At each end of a rolling slider, balls of 4 mm leave the loaded raceway and must be turned back into a return bore. Design the cap that turns them. Zero is the slider's end face, the middle and the balls' plane.

Loaded balls run at ±24, returning ones at ±15. Half-spool guides, radius 3 and 7 long, fill the inside of each turn. The fixed raceway has a furrow 1.6 wide at its bottom, reaching ±27.4. A 0.8 mm wire lies in it at ±26.75 and turns in behind the cap to ±21.5. The slider has M3 threads at ±5.5 and 2.1 mm peg holes, 3 deep, at ±10.3. A rubber wiper 1.5 thick and a steel plate go behind, under the same screws; the plate must not squeeze the rubber.

Walls stand at ±24.5, with 5.5 free above and 6 below. Speed 500 mm/s, greased. We use 2,000 a year.

Balls strike this part all day, so it is acetal, which slides well on steel and moulds to the curved channel in one shot.

Each turn has a 4.5 mm mean radius and a 4.4 mm section. The body is 8.5 mm deep, which leaves 1.8 mm behind the turn and about 1.1 mm at the wire's slot, and 47 x 10 mm across, so it runs clear of the walls.

Lifting the balls out of the raceway is the delicate job. A lip at each side carries a tongue 1.2 mm wide that reaches into the furrow. Its tip, about 0.3 mm thick, lies outside the balls' path, so they meet its curved inner face at a glancing angle, about 17°, and not end on.

Two collars, 1.5 mm high, carry the steel plate and spare the rubber. Slots in the back hold the wires, and 2 mm pegs locate the cap. The middle is cored out for even walls.

CAD program (CadQuery, mm):

```python
"""Return cap. The face on the slider is y = 0; z = 0 is the plane of the balls."""

import math
import cadquery as cq

CLEAR = {2.5: 2.9, 3: 3.4, 4: 4.5, 5: 5.5}
LEAD_IN = 0.3
DRAFT = 1  # degrees, on mouldings
BALL_X = 24
WIRE_D = 0.8
WIRE_X = 26.75
WIRE_R = 1.2
WIRE_TIP_X = 21.5
TURN_R = 4.5
RETURN_D = 4.4
RACE_W = 47
RACE_H = 10
CAP_T, CAP_R, CAP_SCREW_X, PEG_X, PEG_D, PEG_L = 8.5, 1, 5.5, 10.3, 2, 2
SCOOP_D, SCOOP_START = 3.6, 3.2
TONGUE_W, TONGUE_START = 1.2, 1.4  # the scoop's tip lies in the furrow, outside the balls' path
TONGUE_X = WIRE_X - WIRE_D / 2
WIRE_SEAT = CAP_T - WIRE_D - 0.05
SPOOL_R, SPOOL_L = 3, 7
WIPER_T = 1.5
COLLAR_D = 5.6  # the wiper plate seats on two collars, not on the rubber


def tan(degrees):
    return math.tan(math.radians(degrees))


SIDES = (1, -1)


def level(y):
    """A workplane at this height, facing +y."""
    return cq.Workplane(cq.Plane((0, y, 0), (1, 0, 0), (0, 1, 0)))


def cone(x, y, r1, r2, height):
    """A cone that stands on (x, y, 0) and points along +y."""
    return cq.Workplane(obj=cq.Solid.makeCone(r1, r2, height, cq.Vector(x, y, 0), cq.Vector(0, 1, 0)))


def ball_turns():
    """The hollows of a return cap: two turns for the balls, and the seats of the return guides."""
    r, spool_r, spool_z = RETURN_D / 2, SPOOL_R + 0.05, SPOOL_L / 2 + 0.05
    turn = (
        cq.Workplane("XZ", origin=(BALL_X - TURN_R, 0, 0))
        .moveTo(0, -spool_z)
        .lineTo(spool_r, -spool_z)
        .lineTo(spool_r, -r)
        .lineTo(TURN_R, -r)
        .threePointArc((TURN_R + r, 0), (TURN_R, r))
        .lineTo(spool_r, r)
        .lineTo(spool_r, spool_z)
        .lineTo(0, spool_z)
        .close()
        .revolve(180, (0, 0, 0), (0, 1, 0))
    )
    return turn.union(turn.translate((-2 * (BALL_X - TURN_R), 0, 0)))


cap = (
    level(0)
    .placeSketch(cq.Sketch().rect(RACE_W, RACE_H).vertices().fillet(CAP_R))
    .extrude(CAP_T, taper=DRAFT / 2)
)
for s in SIDES:  # lips that scoop the balls out of the raceway
    cap = cap.union(cone(s * BALL_X, SCOOP_START, SCOOP_D / 2, SCOOP_D / 2 - 0.05, CAP_T - SCOOP_START))

# their tongues, which reach into the furrows and meet the balls at a glancing angle
tongue_r = WIRE_R - WIRE_D / 2
tongue = (
    cq.Workplane("XY")
    .moveTo(BALL_X, TONGUE_START)
    .lineTo(TONGUE_X, TONGUE_START)
    .lineTo(TONGUE_X, WIRE_SEAT - tongue_r)
    .tangentArcPoint((TONGUE_X - tongue_r, WIRE_SEAT), relative=False)
    .lineTo(BALL_X, WIRE_SEAT)
    .close()
    .extrude(TONGUE_W / 2, both=True)
)
cap = cap.union(tongue).union(tongue.mirror("YZ"))
cap = cap.cut(ball_turns())

# seats of the retaining wires
cap = cap.cut(
    level(WIRE_SEAT)
    .pushPoints([(s * (WIRE_X + WIRE_TIP_X) / 2, 0) for s in SIDES])
    .slot2D(WIRE_X - WIRE_TIP_X + WIRE_D + 0.1, WIRE_D + 0.1)
    .extrude(CAP_T)
)

cap = cap.union(
    cq.Workplane("XZ").pushPoints([(s * PEG_X, 0) for s in SIDES]).circle(PEG_D / 2).extrude(PEG_L)
)
cap = cap.edges("<Y").chamfer(LEAD_IN)

for s in SIDES:
    cap = cap.union(cone(s * CAP_SCREW_X, CAP_T, COLLAR_D / 2, COLLAR_D / 2 - WIPER_T * tan(DRAFT), WIPER_T))
    cap = cap.cut(cone(s * CAP_SCREW_X, 0, CLEAR[3] / 2, CLEAR[3] / 2 + 0.1, CAP_T + WIPER_T))

# cored for even walls
cores = (
    cq.Sketch()
    .rect(4, RACE_H - 4)
    .push([(s * PEG_X, 0) for s in SIDES])
    .rect(2.4, RACE_H - 4)
    .reset()
    .vertices()
    .fillet(0.8)
)
cap = cap.cut(level(2).placeSketch(cores).extrude(CAP_T - 2, taper=-DRAFT))

result = cap
```
